This is the front skin of a waiter robot, from skirt to shoulders. It carries no load but takes knocks from chairs and feet, and is wiped daily. Heights are from the floor; other sizes are from the robot's middle.

The side panels' front edges cover its sides. They run through these points, given as height: out, ahead.
- 100: 192, 220
- 550: 169, 219
- 730: 121, 219
- 850: 109, 218
- 950: 109, 205

The lower edge is level with its neighbours at 100 mm. The neck cover takes over at 1037 mm high and 145 mm ahead. Inside, the chassis plate reaches 290 mm ahead at 112 to 117 mm high, and a deck reaches 234 mm ahead at 480 mm, out to 120 mm each side. Two tray bars run forwards past its edges at 727 to 752 mm high, their inner faces 133.5 mm out.

Two fittings look through on the centre line: a sensor unit of 322 x 58 mm at 209 mm, and a screen frame of 140 x 88 mm at 889 mm. 200 a year, without costly tooling.

A skin nearly a metre high at 200 a year suits vacuum forming: one tool, and 3 mm ABS that gives under a knock. The shape must then leave the tool in one direction. Its middle leans back steadily, from 298 mm ahead at the hem to 214 mm at the top of the chest, so it releases forwards. From there it rounds over with a 58 mm radius, and in the middle runs level for the last 19 mm to the neck cover. That strip has no draft straight ahead, so the skin must leave the tool forwards and 5 degrees upwards.

The sides run 10 mm on behind the side panels, so that a small error in their position opens no gap. Beside the tray bars this leaves about 2 mm. At the hem the inside clears the chassis plate by about 5 mm.

Both windows and the rim are routed after forming. The windows are 0.5 mm larger than their fittings all round. There are no screw holes; fixings can be bonded behind the skin, which keeps it smooth to wipe. It is painted.

CAD program (build123d, mm):

```python
"""Front shell. The origin lies on the floor under the robot's middle; ahead is -y, and z is the height."""

import functools
import math
from bisect import bisect
from build123d import *

WALL = 3  # formed ABS
PLAY = 0.5
FLARE = 0.15  # slope of a forming tool beyond the trim line
HEM_Z = 100
SEAM = [(60, 193), (140, 191), (250, 186), (350, 183), (450, 179), (550, 169), (620, 156), (690, 134), (760, 115), (850, 109), (930, 108), (1000, 116), (1090, 128)]
LAP = 10  # the front shell runs this far under the side panels
FRONT = [(70, -299, 192, -220), (140, -297, 191, -220), (250, -291, 186, -220), (350, -286, 183, -220), (450, -279, 179, -219), (550, -268, 169, -219), (620, -258, 156, -219), (690, -247, 134, -219), (760, -238, 115, -219), (850, -233, 109, -218), (900, -229, 108, -213), (950, -221, 109, -205), (989, -214, 114, -197)]
CHEST_R, CHEST_TURN, CHEST_END_Y = 58, (10, 83), -145  # the chest rounds over into the shoulders
SENSOR_BAND, SENSOR_BAND_Z = (322, 58, 6), 209  # width, height, corner radius
SCREEN_AT = (0, -235, 889)
BEZEL = (140, 88, 5)


def eased(table, z):
    """The row of a table at height z, on curves that pass through its rows and never overshoot them."""
    k = min(max(bisect([r[0] for r in table], z) - 1, 0), len(table) - 2)
    rate = lambda j, i: (table[j + 1][i] - table[j][i]) / (table[j + 1][0] - table[j][0])

    def slope(j, i):
        p, q = rate(max(j - 1, 0), i), rate(min(j, len(table) - 2), i)
        return 2 * p * q / (p + q) if p * q > 0 else 0

    h = table[k + 1][0] - table[k][0]
    t = (z - table[k][0]) / h
    return [(1 + 2 * t) * (1 - t) ** 2 * table[k][i] + t * (1 - t) ** 2 * h * slope(k, i) + t * t * (3 - 2 * t) * table[k + 1][i] + t * t * (t - 1) * h * slope(k + 1, i) for i in range(1, len(table[0]))]


def spaced(a, b, count):
    return [a + (b - a) * k / (count - 1) for k in range(count)]


def whole(half):
    """The corners of a symmetric outline, from those of its right half."""
    return [*half, *((-x, y, r) for x, y, r in half[::-1] if x)]


def grown(size, by):
    return size[0] + 2 * by, size[1] + 2 * by, size[2] + by


def slab(x=(-400, 400), y=(-400, 400), z=(-400, 1400)):
    return Solid.make_box(x[1] - x[0], y[1] - y[0], z[1] - z[0], Plane((x[0], y[0], z[0])))


def outline(corners, inset=0.0):
    """A face within corners (u, v, radius) that run anticlockwise, moved in by inset."""
    points, bends = [Vector(c[:2]) for c in corners], []
    for k, corner in enumerate(points):
        a, b = (corner - points[k - 1]).normalized(), (points[(k + 1) % len(points)] - corner).normalized()
        turn = math.atan2(a.cross(b).Z, a.dot(b))
        inward = (Vector(-a.Y, a.X) + Vector(-b.Y, b.X)).normalized()
        corner = corner + inward * (inset / math.cos(turn / 2))
        radius = corners[k][2] - math.copysign(1, turn) * inset if corners[k][2] else 0
        reach = radius * abs(math.tan(turn / 2))
        bends.append((corner - a * reach, corner + inward * math.copysign(radius / math.cos(turn / 2) - radius, turn), corner + b * reach))
    edges = []
    for k, bend in enumerate(bends):
        edges.append(Edge.make_line(bends[k - 1][2], bend[0]))
        if corners[k][2]:
            edges.append(Edge.make_three_point_arc(*bend))
    return Face(Wire(edges))


def drafted(corners, plane, start, end, draft=0, inset=0.0):
    """An outline on a plane, drawn from start to end along its normal, and narrowing by the draft."""
    if not draft:
        return Solid.extrude(plane.offset(start) * outline(corners, inset), plane.z_dir * (end - start))
    slope = math.tan(math.radians(draft))
    return Solid.make_loft([plane.offset(h) * outline(corners, inset + h * slope).outer_wire() for h in (start, end)], ruled=True)


def window(size, z, y, x=0):
    """A rounded rectangle at height z, drawn through the range y."""
    w, h, r = size
    return drafted(whole([(w / 2, -h / 2, r), (w / 2, h / 2, r)]), Plane.XZ.shift_origin((x, 0, z)), -y[1], -y[0])


def longer(a, m, b, extra):
    """Start, middle and end of the level arc through a, m and b, carried on at both ends."""
    arc = Edge.make_three_point_arc(a, m, b)
    angle = math.copysign(math.degrees(extra / arc.radius), (a - m).cross(m - b).Z)
    centre = arc.arc_center
    return centre + (a - centre).rotate(Axis.Z, -angle), arc @ 0.5, centre + (b - centre).rotate(Axis.Z, angle)


def bulge(arcs, inset, inward, depth):
    """A solid lofted through level arcs, moved in by inset square to its skin, and closed by drafted sides and a flat back at depth along inward."""
    wires = []
    for k, row in enumerate(arcs):
        centre = Edge.make_three_point_arc(*row).arc_center
        radial = [(p - centre).normalized() for p in row]
        rise = [b - a for a, b in zip(arcs[max(k - 1, 0)], arcs[min(k + 1, len(arcs) - 1)])]
        lean = [math.atan2(-d.dot(r), d.Z) for d, r in zip(rise, radial)]
        drop = inset * math.sin(lean[1])
        a, m, b = (p - r * ((inset - drop * math.sin(t)) / math.cos(t)) - Vector(0, 0, drop) for p, r, t in zip(row, radial, lean))
        c, d = (p + (Vector(inward) + (p - q).normalized() * FLARE) * (depth - p.dot(Vector(inward))) for p, q in ((b, a), (a, b)))
        wires.append(Wire([Edge.make_three_point_arc(a, m, b), Edge.make_line(b, c), Edge.make_line(c, d), Edge.make_line(d, a)]))
    return Solid.make_loft(wires)


@functools.cache
def between_seams(extra=0.0):
    """All that lies between the left and the right seam, each moved out by extra."""
    points = [(eased(SEAM, z)[0] + extra, z) for z in spaced(SEAM[0][0], SEAM[-1][0], 22)]
    with BuildPart() as part:
        with BuildSketch(Plane.XZ):
            with BuildLine():
                left, right = Spline(points), Spline([(-x, z) for x, z in points])
                Line(left @ 0, right @ 0)
                Line(left @ 1, right @ 1)
            make_face()
        extrude(amount=400, both=True)
    return part.part


def shell_arc(table, z, recede=0.0):
    middle, x, y = eased(table, min(z, table[-1][0]))
    row = longer(Vector(-x, y, z), Vector(0, middle, z), Vector(x, y, z), 45)
    centre = Edge.make_three_point_arc(*row).arc_center
    return [p + (centre - p).normalized() * recede for p in row]


@functools.cache
def front_body(inset=0.0):
    top, (start, end) = FRONT[-1][0], map(math.radians, CHEST_TURN)
    upright = [shell_arc(FRONT, z) for z in (*spaced(FRONT[0][0], top - 70, 26), top - 45, top - 25, top - 10)]
    turned = [shell_arc(FRONT, top + CHEST_R * (math.sin(t) - math.sin(start)), CHEST_R * (math.cos(start) - math.cos(t))) for t in spaced(start, end, 11)]
    return bulge(upright + turned, inset, (0, 1, 0), -60)


with BuildPart() as part:
    add(front_body())
    add(front_body(WALL).fuse(slab(y=(-120, 0))), mode=Mode.SUBTRACT)
    add(between_seams(LAP), mode=Mode.INTERSECT)
    add(slab(y=(-400, CHEST_END_Y), z=(HEM_Z, 1400)), mode=Mode.INTERSECT)
    add(window(grown(SENSOR_BAND, PLAY), SENSOR_BAND_Z, (-320, -200)), mode=Mode.SUBTRACT)
    add(window(grown(BEZEL, PLAY), SCREEN_AT[2], (-260, -190)), mode=Mode.SUBTRACT)

result = part.part
```
